In a spring-driven fuse switch, a pair of these plates turns the push of the hand lever into the swing of a drive pin. Shaft and drive pin lie 60 mm apart, with 10.04 mm ends that turn with the plate, and between their shoulders and the frame there is 4.3 mm for the plate, which must not rub. The lever's 8 mm push pin circles the shaft at 27 mm radius, opposite the drive pin; it swings 90 degrees but may turn the plates only 60, in both directions, and leaves to the front when the door opens. A bracket wall stands 39 mm in front of the shaft, and 250 N on the lever, 193 mm from its pivot, gives 250 × 193 / 27 = 1,790 N for the pair; 6,000 plates a year.

The 30 degrees between lever and plate travel become a gap between two horns. Their flanks lie 15 degrees either side of the middle, set back by the pin's 4 mm radius, so the pin meets each flank squarely. The gap is open to the front, where the pin leaves with the door.

Each plate takes 895 N, 6 mm out from the root of a horn. With a width of at least 12 mm and 4 mm thickness that is 895 × 6 / 96 = 56 MPa, well within S355. The 4 mm also leaves 0.3 mm to the frame. The horns end about 37 mm from the shaft and pass the bracket wall by about 2 mm.

The plate is laser-cut, flat and symmetrical, so one piece serves both sides of the drive. Both seats are reamed to 10 mm for a press fit of 0.04 mm, which holds the pair together without screws. The outline narrows towards the drive pin but keeps 7 mm of steel round its seat.

CAD program (build123d, mm):

```python
"""Drive plate."""

from contextlib import contextmanager
from math import cos, radians, sin
from build123d import *

SWING = 90
PUSH_R = 27
HANDLE_PIN = 8
THROW = 60
CRANK = 60
DRIVE_T = 4
JOURNAL = 10


def polar(radius, angle, about=(0, 0)):
    return about[0] + radius * cos(radians(angle)), about[1] + radius * sin(radians(angle))


PLANES = {"X": Plane.YZ, "Y": Plane.XZ, "Z": Plane.XY}
OUT = Mode.SUBTRACT


@contextmanager
def pad(axis, start, end, lean=0, mode=Mode.ADD, within=None, root=0, nose=0):
    """Extrudes the sketch of its block along an axis; with lean (draft) it narrows from start to end.
    root is the radius in which it meets the piece, nose the radius round its end."""
    way = getattr(Axis, axis).direction
    with BuildSketch(Plane(way * start, PLANES[axis].x_dir, PLANES[axis].z_dir), mode=Mode.PRIVATE) as drawn:
        yield
    bodies = [Solid.extrude(face, way * (end - start)) for face in drawn.sketch.faces()]
    if lean:
        neutral = Plane(way * start, z_dir=way * (end - start))
        bodies = [b.draft([f for f in b.faces() if abs(f.normal_at().dot(way)) < 0.5], neutral, lean) for b in bodies]
    if nose:
        bodies = [b.fillet(nose, b.faces().sort_by(Axis((0, 0, 0), way * (end - start)))[-1].edges()) for b in bodies]
    add([b & within for b in bodies] if within else bodies, mode=mode)
    if root:
        round_root(root)


def round_root(radius):
    """Fillets the inside corners that the last feature made."""
    new, normals = set(edges(Select.LAST)), {}
    for face in faces():
        for edge in (e for e in face.edges() if e in new):
            normals.setdefault(edge, []).append(face.normal_at(edge @ 0.5))
    fillet([edge for edge, sides in normals.items() if sides[0].cross(sides[-1]).dot(edge % 0.5) < -0.5], radius)


def discs(places, diameter, mode=Mode.ADD):
    with Locations(*places):
        Circle(diameter / 2, mode=mode)


def outline(corners, r=0, mode=Mode.ADD):
    """A polygon; a corner's third number is its own radius."""
    face = Face(Wire.make_polygon([c[:2] for c in corners]))
    for u, v, radius in ((*c, r)[:3] for c in corners):
        if radius:
            face = face.fillet_2d(radius, [face.vertices().sort_by_distance((u, v, 0))[0]])
    add(face if face.normal_at().Z > 0 else -face, mode=mode)


def both_sides(half):
    return half + [(-u, *rest) for u, *rest in reversed(half)]


side = 270 + (SWING - THROW) / 2
horn = lambda along, across: polar(HANDLE_PIN / 2 + across, side + 90, polar(PUSH_R + along, side))
with BuildPart() as plate:
    with pad("Z", 0, DRIVE_T):
        outline(both_sides([horn(-6, 0), horn(7, 0), horn(7, 12), (11, CRANK + 12, 10)]), 2)
        discs([(0, 0), (0, CRANK)], JOURNAL, OUT)

result = plate.part
```
